Two stacked circuit boards of a 3D printer need a carrier under the frame's lower rear rail, in front of it and clear of the bench.

Datum: the rail's front lower edge. Forward and down are positive, and "across" is measured from the lower board's long edge.

- Rail: 20 mm wide, M4 slot nuts in its underside. The bench is 70 mm down.
- Lower board: underside 50 mm down, M3 fixings at (forward, across) = (30, 2.5), (112.5, 2.5) and (82, 35.6).
- Upper board: underside 33 mm down, M3 fixings 12 and 122 mm forward, at 0 and 53 across.
- USB socket: faces the rear, 38 across and 43 mm down. A plug must reach it.
- A 25 mm fan blows forward over the upper board, centred 30.5 across and 21 mm down.
- Plugging in presses with 20 N, up to 120 mm forward.
- Three a year.

The boards lie lower than the rail and in front of it, so one strip of sheet bent into a Z reaches them: a flange under the rail, a wall down and a floor forward, with a lip folded down at its front edge. It is laser-cut from 2 mm 5052-H32, which bends at a 2 mm inner radius without cracking, and is 64 mm wide.

The floor's underside is 58 mm down, 12 mm above the bench. It has seven 4.2 mm holes for pressed-in standoffs, so each board gets its own height from a flat floor. Two 4.5 mm holes in the flange take the rail screws.

The wall does two more jobs. A 20 x 14 mm window lets the USB plug in, and a 23.4 mm opening with two screw holes carries the fan.

That opening is also the weakest section, with 40.6 mm of sheet left. Even with nothing under the floor, pressing with 20 N at 120 mm gives 2,400/27 = 89 MPa, under half the yield.

The tray is strong enough, but a plain flat floor is too springy for that press. At full width, 64 x 2³/12 = 42.7 mm⁴, and with E = 70,000 MPa, the floor bends by 20 x 120³/(3 x 70,000 x 42.7) = 3.9 mm. The 56 mm wall adds 2,400 x 56 x 120/(70,000 x 42.7) = 5.4 mm, and its two openings raise the sum to about 11 mm. A front edge 8 mm further out drops about 12 mm, which is all there is.

So the front edge is folded down into a lip that ends 2 mm above the bench. The boards weigh about 1 N, which lowers it by 0.6 mm at most, so it hangs clear if the folds are true. One degree out at either long fold moves the lip by 134 x 0.0175 = 2.3 mm, so they are trued in the brake until the lip ends 68 mm below the flange's top. Pressing in a plug sets it on the bench, which props the floor. The floor runs to 134 mm forward, which keeps the fold about 6 mm from the edges of the front standoff holes, as at the wall.

The model, in build123d:

```python
"""Controller tray. A Z of sheet, as it hangs under the rear rail; its front lip props it on the bench while plugs are pressed in.
The origin is on the bench, under the frame's middle. The brief's datum is the line y = 170, z = 70;
forward is -y, and across runs from x = 74 toward +x."""

from build123d import *

PROFILE = 20
HALF = PROFILE / 2
DEPTH = 380
LEG = 70
SIDE_RAIL = DEPTH - 2 * PROFILE
POST_Y = DEPTH / 2 - HALF
M4_CLEAR = 4.5
PILOT = 2.2  # for tapping screws of 2.9
FAN_HOLES = 20
FAN_BORE = 23.4
MEGA_AT = (74, 154)
MEGA_HOLES = ((14, 2.5), (96.5, 2.5), (66, 35.6))
SHIELD = (-8, 110, -4, 57)
SHIELD_HOLES = [(x, y) for x in (SHIELD[0] + 4, SHIELD[1] - 4) for y in (SHIELD[2] + 4, SHIELD[3] - 4)]
PLUGS = {**{name: (6 + 22 * k, 16) for k, name in enumerate("ABZE")},
         **{name: (70 + 9 * k, 1.2) for k, name in enumerate(("X switch", "Y switch", "Z switch", "Thermistor"))},
         "Board fan": (72, 52), "Fan": (82, 52), "Spare": (92, 52), "Heater": (104, 14), "Supply": (104, 39)}
DRIVERS = [(PLUGS[name][0], 30.5) for name in "ABZE"]
TRAY_T, TRAY_R, TRAY_W, TRAY_Z, TRAY_FRONT, TRAY_SCREW = 2, 2, 64, 12, 36, 24
TRAY_LIP = 2  # from the bench to the front lip
TRAY_X = MEGA_AT[0] + (SHIELD[2] + SHIELD[3]) / 2
STANDOFF_D = 4.2
USB_WINDOW = (38, 15, 20, 14)
BOARD_FAN = (MEGA_AT[0] + DRIVERS[0][1], SIDE_RAIL / 2, 49)  # it blows along the row of drivers
UP = (0, 0, 1)
RIGHT = (1, 0, 0)
FRONT = (0, -1, 0)
REAR = (0, 1, 0)
SIDES = (-1, 1)


def seat(point, normal=UP, along=None):
    """A place whose z is the normal and whose x runs along."""
    return Location(Plane(origin=point, z_dir=normal, x_dir=along or (REAR if normal[0] else RIGHT)))


def block(x0, x1, y0, y1, z0, z1):
    return Solid.make_box(x1 - x0, y1 - y0, z1 - z0, Plane((x0, y0, z0)))


def drilled(point, way, diameter, depth):
    return Solid.make_cylinder(diameter / 2, depth, Plane(origin=point, z_dir=way))


def on_mega(x, y, z=0):
    """A place on the controller, in the product."""
    return MEGA_AT[0] + y, MEGA_AT[1] - x, z


BOARD_FAN_AT = seat(BOARD_FAN, REAR)
BOARD_FAN_SCREWS = [(side * FAN_HOLES / 2, side * FAN_HOLES / 2) for side in SIDES]

wall, t = SIDE_RAIL / 2, TRAY_T
x, z, w, h = USB_WINDOW
with BuildPart() as tray:
    with BuildSketch(Plane.YZ.offset(TRAY_X)) as section:
        Polygon((TRAY_FRONT, TRAY_LIP), (TRAY_FRONT + t, TRAY_LIP), (TRAY_FRONT + t, TRAY_Z), (wall, TRAY_Z), (wall, LEG - t), (DEPTH / 2, LEG - t), (DEPTH / 2, LEG), (wall - t, LEG),
                (wall - t, TRAY_Z + t), (TRAY_FRONT, TRAY_Z + t), align=None)
        corners = lambda *places: [v for v in section.vertices() if (round(v.X), round(v.Y)) in places]
        fillet(corners((wall, TRAY_Z), (wall - t, LEG), (TRAY_FRONT, TRAY_Z + t)), TRAY_R + t)
        fillet(corners((wall, LEG - t), (wall - t, TRAY_Z + t), (TRAY_FRONT + t, TRAY_Z)), TRAY_R)
    extrude(amount=TRAY_W / 2, both=True)
    with Locations([on_mega(*at) for at in (*MEGA_HOLES, *SHIELD_HOLES)]):
        Hole(STANDOFF_D / 2)
    with Locations([(TRAY_X + side * TRAY_SCREW, POST_Y) for side in SIDES]):
        Hole(M4_CLEAR / 2)
    add(block(MEGA_AT[0] + x - w / 2, MEGA_AT[0] + x + w / 2, wall - t, wall, TRAY_Z + z - h / 2, TRAY_Z + z + h / 2), mode=Mode.SUBTRACT)
    add(drilled(BOARD_FAN, FRONT, FAN_BORE, t), mode=Mode.SUBTRACT)
    add([drilled((BOARD_FAN_AT * Pos(*at)).position, FRONT, PILOT, t) for at in BOARD_FAN_SCREWS], mode=Mode.SUBTRACT)

result = tray.part
```
